Inside a robot joint, one part carries the brake solenoid, both encoder readers and the wire tube's bearing, and takes heat from the drive board. Angles are from the side port, radii from the joint's axis.
- Six M3 posts at radius 62, from 30° on; two 4 mm dowels at radius 62, 60 and 300°.
- Bearing Ø32 x 4 on the axis.
- Solenoid's push rod, 2 mm, at radius 57, 120°; its 3.6 mm collar rises as far as the solenoid's underside; two M2 screws 18.5 apart.
- Motor reader underneath, radius 30.5, 240°: two M2, 9 apart.
- Output reader on top, radius 19.3, 90°: one M2 between two 2 mm pegs, 8 apart. Its place relative to the bearing sets the joint's accuracy.
- Heat pad 10 x 24 at radius 31, 180°.
- Motor leads pass at 180°, reader leads at 240°, the bus in an 8 mm bushing at radius 63, 0°; plugs are already on. The brake's star turns underneath, out to radius 54.5; the motor leads and the bus must pass outside it, and the reader leads above it.
- Free inside Ø143. Yearly need: 10,000.

Heat and flatness point to aluminium sheet. I stamp a Ø136 disc from 5052-H32, 3.04 mm thick. It conducts the board's heat out to the posts and gives the bearing a seat three quarters of its width.

Stamped holes are good enough for the M2 and M3 screws, but not for the output reader. So the bearing's bore, the two dowel holes, the peg holes and the reader's screw hole are cut afterwards in one setting. The bore is 32.04 mm and the dowel holes 4.02 mm. The thinnest web, between the output reader's screw hole and a peg hole, is 1.75 mm.

Leads come with plugs on, so they need open slots instead of holes: 11 mm wide for the motor, 7 mm for the reader, both from the rim in to radius 55. The bushing snaps into a keyhole whose 6 mm mouth is narrower than its 8 mm seat, which keeps it in.

CAD program (CadQuery, mm):

```python
"""Large carrier plate."""

import math
import cadquery as cq

SLIP = 0.04
CLEARANCE = {2: 2.5, 3: 3.4, 4: 4.5, 5: 5.5, 6: 6.6, 8: 8.5, 12: 12.5}
BRAKE_AT = 120  # degrees from the side port
SOLENOID_HOLES = 18.5
PLUNGER_HOLE = 4.5
READER_HOLES = 9
OUTPUT_READER, READER_PEG, READER_PEGS = (6, 12, 8), (2, 2.5), 8  # it stands on the carrier plate, located by two pegs
CARRIER_PIN = (4, 28)
PIN_PLAY = 0.02
CARRIER = 3.04
POST_THREAD = 3
LEAD_NOTCH = 11
READER_NOTCH = 7
NOTCH_INSET = 2  # the notches end so far inside the brake pin's circle, clear of the star
BUSHING_WALL = 2

cap_screws = 6
shaft = 45
tube_bearing = 32
bushing = 4  # its bore, which grips the bus at the carrier plate
post = 62  # radius of the standoffs and cap screws
pin = 57  # radius of the brake pin
board = 68  # radius
reader_at = 240  # degrees from the side port
output_reader_at = 90
dowels_at = (60, 300)
leads_at = 180

posts = [360 * (k + 0.5) / cap_screws for k in range(cap_screws)]
reader = shaft / 2 + 8
output_reader = (tube_bearing + OUTPUT_READER[0]) / 2 + 0.3
notch = pin - NOTCH_INSET
bushing_hole = bushing + 2 * BUSHING_WALL
bushing_at = board - 1 - bushing_hole / 2


def polar(radius, degrees):
    return radius * math.cos(math.radians(degrees)), radius * math.sin(math.radians(degrees))


def notched(notches):
    """The disc of carrier and board, with notches (angle, inner radius, width) for the leads."""
    disc = cq.Workplane("XY").circle(board).extrude(CARRIER)
    for angle, inner, width in notches:
        disc = disc.cut(
            cq.Workplane("XY")
            .box(40, width, CARRIER, centered=(True, True, False))
            .edges("|Z").fillet(2)
            .translate((inner + 20, 0, 0))
            .rotate((0, 0, 0), (0, 0, 1), angle)
        )
    return disc


lead_notches = [(reader_at, notch, READER_NOTCH), (leads_at, notch, LEAD_NOTCH)]


def pair(radius, angle, apart):
    x, y = polar(radius, angle)
    dx, dy = polar(apart / 2, angle + 90)
    return [(x + dx, y + dy), (x - dx, y - dy)]


# Diameter and places of the carrier's holes that are cut in one setting with its bearing's seat: for its dowels, and the output reader's pegs and screw.
locating_holes = [
    (CARRIER_PIN[0] + PIN_PLAY, [polar(post, a) for a in dowels_at]),
    (READER_PEG[0], pair(output_reader, output_reader_at, READER_PEGS)),
    (CLEARANCE[2], [polar(output_reader, output_reader_at)]),
]

# the bushing snaps into this keyhole
keyhole = (
    cq.Workplane("XY", origin=(bushing_at, 0, 0))
    .box(board, bushing_hole - BUSHING_WALL, CARRIER, centered=(False, True, False))
    .union(cq.Workplane("XY", origin=(bushing_at, 0, 0)).circle(bushing_hole / 2).extrude(CARRIER))
)

carrier = (
    notched(lead_notches)
    .cut(keyhole)
    .edges("|Z")
    .filter(lambda e: e.Center().x < 0 and abs(math.hypot(e.Center().x, e.Center().y) - board) < 0.01)
    .fillet(1.6)
    .edges("|Z")
    .filter(lambda e: e.Center().x > bushing_at + 1 and 1 < abs(e.Center().y) < bushing_hole / 2)
    .fillet(1)
)

holes = [
    (tube_bearing + SLIP, [(0, 0)]),
    (CLEARANCE[POST_THREAD], [polar(post, a) for a in posts]),
    (PLUNGER_HOLE, [polar(pin, BRAKE_AT)]),
    (CLEARANCE[2], pair(pin, BRAKE_AT, SOLENOID_HOLES) + pair(reader, reader_at, READER_HOLES)),
]
for d, places in holes + locating_holes:
    carrier = carrier.cut(cq.Workplane("XY").pushPoints(places).circle(d / 2).extrude(CARRIER))

result = carrier
```
